A lip seal 20 x 35 x 6 mm keeps 30 bar of seawater out of a slowly turning camera head, and it needs support on its dry side so that the rubber is not pushed into the gap along the 20 mm steel spindle. The support sits in the head, which turns round the spindle, on a ledge where a 35 mm seat, 7.8 mm deep, steps down to a 30 mm bore; that bore must stay open for a bearing until the support goes in, and a circlip's top face lies 2.0 mm below the ledge. It carries the sea's 1.9 kN to the ledge, and 12 a year are needed.

The bearing's 30 mm bore leaves a 5 mm wide gap round the spindle, far too much for rubber under 30 bar. A loose ring fills it after the bearing is in.

Its bore is 20.3 mm, which leaves 0.15 mm all round. It is phosphor bronze, so that a touch on the steel spindle does not score the seal's track. Bore and outside are turned in one setting, because that small gap depends on their being concentric.

A flange 34.8 mm across and 1.5 mm thick rests on the ledge. With the 6 mm seal it uses 7.5 mm of the 7.8 mm seat. Below it a 29.95 mm spigot centres the ring in the bore and stiffens the part that overhangs. It reaches 1.7 mm down and so clears the circlip by 0.3 mm. The load inside the 30 mm bore, 1.2 kN, shears the flange with about 8 MPa.

The model, in FreeCAD:

```python
"""Backing ring. The seal lies on its top face, at z = 0; the ledge is at z = -1.5."""

import FreeCAD as App
import Part
from FreeCAD import Vector

PAN_SEAL = (20, 35, 6)
BACKING_FLANGE = 1.5
BACKING_T = 3.2

edge = 0.2
bore_r = (PAN_SEAL[0] + 0.3) / 2
body_r = 29.95 / 2
flange_r = (PAN_SEAL[1] - 0.2) / 2

# Radius and z of the half section. Corners that lead into a fit are chamfered.
outside = [
    (body_r - edge, -BACKING_T),
    (body_r, -BACKING_T + edge),
    (body_r, -BACKING_FLANGE),
    (flange_r - edge, -BACKING_FLANGE),
    (flange_r, -BACKING_FLANGE + edge),
    (flange_r, -edge),
    (flange_r - edge, 0),
]
inside = [
    (bore_r + edge, 0),
    (bore_r, -edge),
    (bore_r, -BACKING_T + edge),
    (bore_r + edge, -BACKING_T),
]

points = [Vector(r, 0, z) for r, z in outside + inside]
profile = Part.Face(Part.makePolygon(points + points[:1]))

result = profile.revolve(Vector(0, 0, 0), Vector(0, 0, 1), 360)
Part.show(result)
```
